- Holds the mapping camera in a drone's belly, and carries the autopilot on its back.
- Datum: the outer face, about 1 mm inside the belly's skin, and the lens axis.
- Camera: 58 x 50 x 24 mm, 130 g, 5 W. Its front lies in the datum face. Its sockets are in the back, in a row 24.5 mm to one side of the axis, and must be open from above.
- A soft pad, 5 mm thick, behind the camera is to be squeezed by about a third.
- Lens cover: four M3 screws on 75 x 44 mm, entering 3.8 mm.
- Autopilot: 44 mm wide, on four rubber dampers with M3 studs 5 mm long, 30.5 mm square. The dampers seat 34 mm above the datum.
- Room: two spars cross 36.5 mm above the datum, 32 mm ahead of the axis (10 mm thick) and 28 mm behind it (6 mm). Ribs stand 39.5 mm to each side, from 11 mm up.
- 3,000 a year.

The camera needs a snug box with fixings on both faces, which one ASA injection moulding gives without machining.

The box has 1.2 mm walls. The play round the camera is 0.4 mm at the box's floor, and the draft opens it to 0.76 mm at the mouth. It is 27.3 mm deep inside, so 3.3 mm is left behind a 24 mm body, and the 5 mm pad is squeezed by 34%. The lens cover then holds the camera without rattle.

An 86 x 64 mm flange spreads the load on the foam. Under it, four bosses take heat-set M3 inserts for the lens cover.

Four more bosses on the back carry the dampers. Their pattern is 4 mm off the lens axis, so the autopilot's edge is 18 mm out on the socket side. With the sockets at 24.5 mm, plugs go in past the board. A large window opens the box there, round its corner, and smaller ones let the 5 W out. Where windows break through the box's side walls, their sides lean by 4 degrees, so that the two mould halves shut cleanly.

CAD program (FreeCAD, mm):

```python
"""Camera cradle, in the drone's axes: y runs toward the belly, z toward the nose. The datum face lies at y = 36.5, the lens axis at x = 0, z = 184."""

import math
import FreeCAD as App
import Part
from FreeCAD import Vector

DRAFT = 0.75
SHUT_DRAFT = 4  # of a room that breaks through a wall, where the mould's halves shut on each other
CORNER_R = 0.6
WALL = 1.2
BOSS_D = 7.5
INSERT_D = 4
STACK_X, STACK_Z, STACK_PITCH = -4, 184, 30.5  # 30.5 mm board pattern, M3; set aside, which leaves the camera's sockets open from above
CAMERA = (58, 50, 24)
CRADLE_Y, CRADLE_TOP, CRADLE_PLAY, FLANGE, FLANGE_T, FLANGE_R = 8, 36.5, 0.4, (86, 64), WALL, 8
CRADLE_SCREWS, CRADLE_BOSS_H = (75, 44), 4.4
CRADLE_WINDOWS, CRADLE_WINDOW_Y = [(27.5, 0, 15, 46), (-30, 0, 10, 28), (-2, 27.5, 30, 8), (-2, -27.5, 30, 8)], 22  # x, z from its middle, width, height: for the camera's plugs and its cooling air
PAD_WINDOW = (20, 22)
PAD_R = 3
STACK_Y = 2.5
PILOT_HOLES = (STACK_PITCH, STACK_PITCH)


def tan(degrees):
    return math.tan(math.radians(degrees))


def patch(x, z, width, height, r, y):
    """A rounded rectangle in (x, z), at that y."""
    a, b = width / 2 - r, height / 2 - r
    corners = [(x + a, z + b, 0), (x - a, z + b, 90), (x - a, z - b, 180), (x + a, z - b, 270)]
    arcs = []
    for cx, cz, turn in corners:
        angles = [math.radians(turn + step) for step in (0, 45, 90)]
        arcs.append([Vector(cx + r * math.cos(t), y, cz + r * math.sin(t)) for t in angles])
    edges = []
    for k, arc in enumerate(arcs):
        edges.append(Part.Arc(*arc).toShape())
        edges.append(Part.LineSegment(arc[2], arcs[(k + 1) % 4][0]).toShape())
    return Part.Wire(edges)


def prism(x, z, width, height, r, start, end, draft):
    """The rounded rectangle at y = start, drawn to y = end. It narrows by draft, or widens if that is negative."""
    grow = -abs(end - start) * tan(draft)
    return Part.makeLoft([patch(x, z, width, height, r, start),
                          patch(x, z, width + 2 * grow, height + 2 * grow, r + grow, end)], True, True)


def discs(points, d, start, end, draft):
    """Round pegs from y = start to y = end, narrowed by draft."""
    depth = abs(end - start)
    way = Vector(0, 1 if end > start else -1, 0)
    return [Part.makeCone(d / 2, d / 2 - depth * tan(draft), depth, Vector(x, start, z), way) for x, z in points]


def edges_at(shape, y):
    """The edges that lie flat at that y."""
    return [e for e in shape.Edges if all(abs(v.Y - y) < 1e-4 for v in e.Vertexes)]


def grid(width, height, z=0):
    return [(a * width / 2, z + b * height / 2) for a in (1, -1) for b in (1, -1)]


STACK = [(STACK_X + x, z) for x, z in grid(*PILOT_HOLES, STACK_Z)]


def cradle_room():
    width, height = [size + 2 * CRADLE_PLAY for size in CAMERA[:2]]
    room = prism(0, STACK_Z, width, height, 3, CRADLE_Y + WALL, CRADLE_TOP, -DRAFT)
    return room.makeFillet(CORNER_R, edges_at(room, CRADLE_Y + WALL))


def cradle_windows():
    return [prism(x, STACK_Z + z, width, height, 3, CRADLE_Y - 1, CRADLE_WINDOW_Y, SHUT_DRAFT) for x, z, width, height in CRADLE_WINDOWS]


room, screws = [size + 2 * CRADLE_PLAY for size in CAMERA[:2]], grid(*CRADLE_SCREWS, STACK_Z)
flange_y = CRADLE_TOP - FLANGE_T

cup = prism(0, STACK_Z, *(size + 2 * WALL for size in room), 4.5, CRADLE_Y, CRADLE_TOP, -DRAFT)
flange = Part.Face(patch(0, STACK_Z, *FLANGE, FLANGE_R, flange_y)).extrude(Vector(0, FLANGE_T, 0))
bosses = discs(screws, BOSS_D, flange_y, flange_y - CRADLE_BOSS_H, DRAFT)
bosses += discs(STACK, BOSS_D, CRADLE_Y, STACK_Y, DRAFT)
cradle = cup.multiFuse([flange] + bosses).removeSplitter()

# The sharp inside corners: cup and screw bosses under the flange, stack bosses under the cup
inside = [e for e in edges_at(cradle, flange_y)
          if abs(e.CenterOfMass.x) < 40 and abs(e.CenterOfMass.z - STACK_Z) < 28]
inside += [e for e in edges_at(cradle, CRADLE_Y)
           if abs(e.CenterOfMass.x) < 25 and abs(e.CenterOfMass.z - STACK_Z) < 20]
cradle = cradle.makeFillet(CORNER_R, inside)

cradle = cradle.cut(cradle_room())
cradle = cradle.cut(discs(screws, INSERT_D, CRADLE_TOP, flange_y - CRADLE_BOSS_H + 1, DRAFT))
cradle = cradle.cut(discs(STACK, INSERT_D, STACK_Y, CRADLE_Y + 0.2, DRAFT))
pad_window = prism(0, STACK_Z, *PAD_WINDOW, PAD_R, CRADLE_Y - 1, CRADLE_WINDOW_Y, DRAFT)
cradle = cradle.cut([pad_window] + cradle_windows())

result = cradle.removeSplitter()
Part.show(result)
```
